This lever turns a robot's shoulder motor into a push on a rod. Take the motor axis as origin and the line to the rod's pin as 0 degrees.

The 6 mm pin, pressed in, sits at 40 mm. The lever bolts to a 26 mm hub face with M3 threads at 0, 90, 180 and 270 degrees and 3 mm dowels at 45 and 225, all on a 9 mm radius. A 10 mm shaft end pokes through. A 5 mm stop dowel is pressed in at radius 16, 20 degrees.

Torque peaks at 9.4 N m. The rod then pulls or pushes with 700 N, 19.5 degrees off the lever's line and 7.2 mm beside its mid-plane. There are 7.2 mm free on the side away from the rod.

A fixed bar behind the axis limits the swing. With the pin line 83.5 degrees above level, the lever must meet the bar's front, 12 mm behind the axis and 21 mm below. Near 187.5 degrees it must land on the bar's top, 14.5 mm below and 19 to 28 mm behind, where an inductive sensor (1.5 mm range) has to see it. 300 a year, indoors.

The sensor and the stiffness both point to steel: an inductive sensor's full range holds for steel, and steel is three times as stiff as aluminium in the same thickness. I laser-cut it from 5 mm S235, then drill and ream all holes in one set-up so that pin, dowels and stop agree.

The sideways offset of the rod loads it most. Across the pin hole, 14 mm of width remains, with a section modulus of 14 x 25 / 6 = 58 mm³. The 660 N along the lever, 7.2 mm off the mid-plane, gives 4,750 / 58 = 82 MPa, plus 9 MPa of direct pull. S235 yields at 235.

The outline runs from a 13 mm radius at the hub to 10 mm at the pin. This taper brings the lower flank onto the bar's top at the upper stop. A lug of 5 mm radius on the far side meets the bar's front at the lower one. The shaft passes through a free 10.5 mm hole, because the dowels do the centring.

CAD program (CadQuery, mm):

```python
"""Crank. z = 0 is the face on the hub; the rod runs below it, and pin and stop dowel are pressed in from above."""

import math
import cadquery as cq


def polar(radius, angle, about=(0, 0)):
    return (about[0] + radius * math.cos(math.radians(angle)), about[1] + radius * math.sin(math.radians(angle)))


def ring_of(radius, count, first=0):
    return [polar(radius, first + 360 * k / count) for k in range(count)]


CRANK, CRANK_LEAD = 40, 155.5  # the pin's radius, and what is added to FORE_RANGE to give the pin line's working range above level
FORE_RANGE = (-70, 30)
OVERRUN = 2
CLEAR = {2: 2.2, 2.5: 2.7, 3: 3.4, 4: 4.5, 5: 5.5, 6: 6.6}
LEAD = 0.3  # lead-in chamfer
TIGHT = 0.02
SLIP = 0.02  # added to a bore that slides onto a bought dowel
CHEEK_REAR = -28
TIE_W = 16
PIN = 6
CRANK_T = 5
HUB_D = 26
HUB_BOLTS = 9
HUB_DOWEL_D = 3
ARM_BORE = 10.5
CRANK_EYE = 10
CRANK_KEY = -45
LUG_R, LUG_ROOT, LUG_V = 5, 9, -21  # below the working range, the lug meets the front of the fixed bar
FOLD_RADIUS = 16
FOLD_ANGLE = 20
FOLD_PIN = 5
CRANK_STOP = polar(FOLD_RADIUS, FOLD_ANGLE)


def belt(*wheels):
    """The outline of a band laid anticlockwise round (x, y, radius); radius 0 is a corner."""
    runs = []
    for (ax, ay, ar), (bx, by, br) in zip(wheels, wheels[1:] + wheels[:1]):
        out = math.degrees(math.atan2(by - ay, bx - ax) - math.acos((ar - br) / math.hypot(bx - ax, by - ay)))
        runs.append((polar(ar, out, (ax, ay)), polar(br, out, (bx, by)), out))
    outline = cq.Workplane("XY").moveTo(*runs[-1][1])
    for (x, y, r), before, after in zip(wheels, runs[-1:] + runs, runs):
        if r:
            outline = outline.threePointArc(polar(r, before[2] + (after[2] - before[2]) % 360 / 2, (x, y)), after[0])
        outline = outline.lineTo(*after[1])
    return outline.close()


def hub_bolts(key):
    return ring_of(HUB_BOLTS, 4, key + 45)


def hub_dowels(key):
    """Centre and clock the arm on its hub, and take the torque that the screws' friction leaves."""
    return ring_of(HUB_BOLTS, 2, key + 90)


def lower_lug(lowest):
    """Of an arm whose range ends at this angle above level."""
    x, y = CHEEK_REAR + TIE_W + LUG_R, LUG_V
    tip = polar(math.hypot(x, y), math.degrees(math.atan2(y, x)) + OVERRUN - lowest)
    return belt((0, 0, LUG_ROOT), (*tip, LUG_R))


crank = (
    belt((0, 0, HUB_D / 2), (CRANK, 0, CRANK_EYE))
    .extrude(CRANK_T)
    .union(lower_lug(FORE_RANGE[0] + CRANK_LEAD).extrude(CRANK_T))
)

crank = (
    crank.faces(">Z")
    .workplane(origin=(0, 0, 0))
    .pushPoints([(0, 0)])
    .hole(ARM_BORE)
    .pushPoints(hub_bolts(CRANK_KEY))
    .hole(CLEAR[3])
    .pushPoints(hub_dowels(CRANK_KEY))
    .hole(HUB_DOWEL_D + SLIP)
    .pushPoints([CRANK_STOP])
    .cskHole(FOLD_PIN - TIGHT, FOLD_PIN - TIGHT + 2 * LEAD, 90)
    .pushPoints([(CRANK, 0)])
    .cskHole(PIN, PIN + 2 * LEAD, 90)
)

result = crank
```
